- Purpose: the emergency stop on top of a robotic mower. A palm or a few fingers must find it at once, and a press anywhere on it must stop the machine.
- It sits in a well of the hatch, 39.8 × 88.8 mm at its floor, with 9.4 mm corners. Heights below count from that floor; the hatch's top is at +5.5 mm.
- Guides: two greased sleeves on the long centreline, 26 mm either side of the middle. Their bores are 6.1 mm across and 7 mm along the button, from -4.7 to +10 mm. A screw and washer under each sleeve stop the upward travel.
- Springs: one round each sleeve, 12.6 mm outside, 14.3 mm long at rest; together 6 N at rest and 10 N pressed.
- Travel: 3.5 mm.
- Switching: two 6 × 3 mm magnets, 14 mm to one side of the long centreline and 33 mm either side of the middle. Their lower faces are at -3.9 mm at rest. They pass through 9.4 mm holes. A switch below each stops the machine once its magnet has sunk 1.5 mm.
- Room below: the shell's roof is at -8 mm under the magnets. Under the guide screws, whose heads reach down to -7.9 mm at rest, the battery pack's top is at -12.5 mm.
- Outdoors, sun and rain; 20,000 a year.

Size helps most in an emergency, so the button fills its well: 39 × 88 mm, standing 11 mm above the hatch. Red ASA keeps its colour in the sun. It is a hollow cap with a 2.2 mm top and a skirt just over 2 mm thick, injection moulded and parted at the skirt's foot.

At rest the skirt ends 3.5 mm above the well's floor. A hard blow therefore lands on the skirt and not on the posts or magnets.

Two posts, 5.7 mm at their tips, run in the sleeves and take a screw each. Across the button they have about 0.2 mm of play a side; along it, about 0.6 mm. That lets the button tilt when it is pressed at one end, so the magnet at that end still goes down.

Two tubes reach down to hold the magnets. Each magnet is glued against a shoulder, which sets its height and so the point where its switch trips.

CAD program (FreeCAD, mm):

```python
"""Stop button, in the mower's coordinates: the well's floor is at z = 215.5 and its middle at x = -11, y = 0, with the long side along y. PLINTH_Z is the shell's roof under the magnets."""

import FreeCAD as App
import Part
from FreeCAD import Vector
from math import cos, radians, sin, tan

DRAFT = tan(radians(1.0))
FINE = tan(radians(0.6))  # ribs, bosses and bores
PILOT_3 = 2.3
MAGNET_SEAT = 6.1
PLINTH_Z = 207.5
STOP_X, STOP_SIZE, STOP_TOP, STOP_TRAVEL = -11, (39, 88), 232, 3.5
STOP_POST_Y, STOP_POST_Z, STOP_FLOOR = 26, 210.8, 215.5
STOP_MAGNETS, STOP_MAGNET_Z = [(-25, s * 33) for s in (-1, 1)], PLINTH_Z + STOP_TRAVEL + 0.6


def outline(size, radius, at, z=0, grow=0):
    """The wire round a rounded oblong, anticlockwise, moved outward by grow."""
    r = radius + grow
    arcs = []
    for i, j, start in ((-1, -1, 180), (1, -1, 270), (1, 1, 0), (-1, 1, 90)):
        centre = Vector(at[0] + i * (size[0] / 2 - radius), at[1] + j * (size[1] / 2 - radius), z)
        arcs.append([centre + Vector(r * cos(radians(a)), r * sin(radians(a)), 0) for a in (start, start + 45, start + 90)])
    edges = []
    for arc, after in zip(arcs, arcs[1:] + arcs[:1]):
        edges.append(Part.Arc(*arc).toShape())
        edges.append(Part.LineSegment(arc[2], after[0]).toShape())
    return Part.Wire(edges)


def stack(corners, *levels):
    """A solid through one outline at levels (z, grow)."""
    return Part.makeLoft([outline(*corners, *level) for level in levels], True, True)


def prism(corners, z0, z1, draft):
    """The outline from z0 to z1, narrowing by draft."""
    return stack(corners, (z0, 0), (z1, -draft * abs(z1 - z0)))


def spun(profile, at=(0, 0)):
    """The profile (r, z) revolved about the upright through at."""
    points = [Vector(at[0] + r, at[1], z) for r, z in profile]
    face = Part.Face(Part.makePolygon(points + points[:1]))
    return face.revolve(Vector(at[0], at[1], 0), Vector(0, 0, 1), 360)


def boss(d, bore, tip, root, at=(0, 0)):
    """A screw boss with a lead-in at its tip, cored down to its root."""
    long = root - tip
    return spun([(bore / 2, tip + 0.4), (bore / 2 + 0.4, tip), (d / 2, tip), (d / 2 + FINE * long, root), (bore / 2 - FINE * long, root)], at)


def magnet_stem(seat, z, root, at):
    """A tube that hangs from root; a 3 mm magnet is glued in against its shoulder, flush with z."""
    r = seat / 2
    stem = spun([(r - 0.55, root), (r - 0.35, z + 3), (r, z + 3), (r, z), (r + 1.2, z), (r + 1.2 + FINE * (root - z), root)], at)
    return stem.rotated(Vector(at[0], at[1], 0), Vector(0, 0, 1), 180)


STOP = (STOP_SIZE, 9, (STOP_X, 0))
STOP_POSTS = [(STOP_X, s * STOP_POST_Y) for s in (-1, 1)]
STOP_FOOT = STOP_FLOOR + STOP_TRAVEL


def make_stop_button():
    button = prism(STOP, STOP_FOOT, STOP_TOP, 2 * DRAFT)
    button = button.makeFillet(3, [e for e in button.Edges if e.CenterOfMass.z > STOP_TOP - 0.01])
    button = button.cut(stack(STOP, (STOP_FOOT - 1, -2.1), (STOP_TOP - 3.2, -2.6), (STOP_TOP - 2.2, -3.6)))
    posts = [boss(5.7, PILOT_3, STOP_POST_Z, STOP_TOP - 2, at) for at in STOP_POSTS]
    stems = [magnet_stem(MAGNET_SEAT, STOP_MAGNET_Z, STOP_TOP - 1.5, at) for at in STOP_MAGNETS]
    return button.multiFuse(posts + stems).removeSplitter()


result = make_stop_button()
Part.show(result)
```
